The suction frame of a glazing robot is a square of welded 60 x 60 mm tubes on a back plate. Your part is the member that closes the square at one end; two are used, 400 a year.

Measured from its middle: the side tubes' inner faces are at ±150 mm. A 60 mm square arm stands on the middle of its outer face and carries two suction cups, 440 mm beyond that face. With a 400 kg pane lying flat, each arm holds 200 kg. Two vacuum lines must also cross the member, parallel to the arm. Each runs through a solid steel boss, 22 mm in diameter and 66 mm long, at ±55 mm. No joint in the frame may be relied on to seal vacuum. Rain is to be expected.

The arm twists this member about its own axis, 30 mm behind the outer face: 200 x 9.81 x 0.47 = 922 N m, half to each side tube. A closed section suits that. In a 60 x 60 x 4 tube, 461 N m gives 461,000 / (2 x 56² x 4) = 18 MPa of shear. The back plate relieves it further. The same tube size as the neighbours keeps all faces flush for welding.

It is S355 tube, sawn square to 300 mm to fit between the side tubes. No mitres are needed, since the side tubes run past its ends.

Two holes of 22.2 mm go through both walls at ±55 mm. The bosses slide in, stand out 3 mm on each side for a fillet weld, and fill the weakened walls again. The vacuum stays inside the solid bosses, so those welds need not seal it. They still run all round each boss, on both faces, or rain would creep through the 0.1 mm gap and rust the tube from within. The holes' edges lie 14 mm from the arm, which leaves room for its weld.

The model, in FreeCAD:

```python
"""Frame post."""

import FreeCAD as App
import Part
from FreeCAD import Vector

port_boss = (22, 66)
frame_tube = (60, 60, 4, 8)
frame_half = 210
outlet_y = 55


def rounded_bar(width, height, corner, start, length):
    """A bar along x with rounded long edges."""
    bar = Part.makeBox(length, width, height, Vector(start, -width / 2, -height / 2))
    long_edges = [e for e in bar.Edges if e.BoundBox.XLength > length / 2]
    return bar.makeFillet(corner, long_edges)


def box_section(size, start, length):
    """A hollow section along x."""
    width, height, wall, corner = size
    outer = rounded_bar(width, height, corner, start, length)
    inner = rounded_bar(width - 2 * wall, height - 2 * wall, corner - wall, start, length)
    return outer.cut(inner)


def make_frame_post():
    half = frame_half - frame_tube[0]
    tube = box_section(frame_tube, -half, 2 * half)
    holes = [
        Part.makeCylinder(
            (port_boss[0] + 0.2) / 2,
            2 * frame_tube[0],
            Vector(s * outlet_y, -frame_tube[0], 0),
            Vector(0, 1, 0),
        )
        for s in (-1, 1)
    ]
    return tube.cut(holes)


result = make_frame_post()
Part.show(result)
```
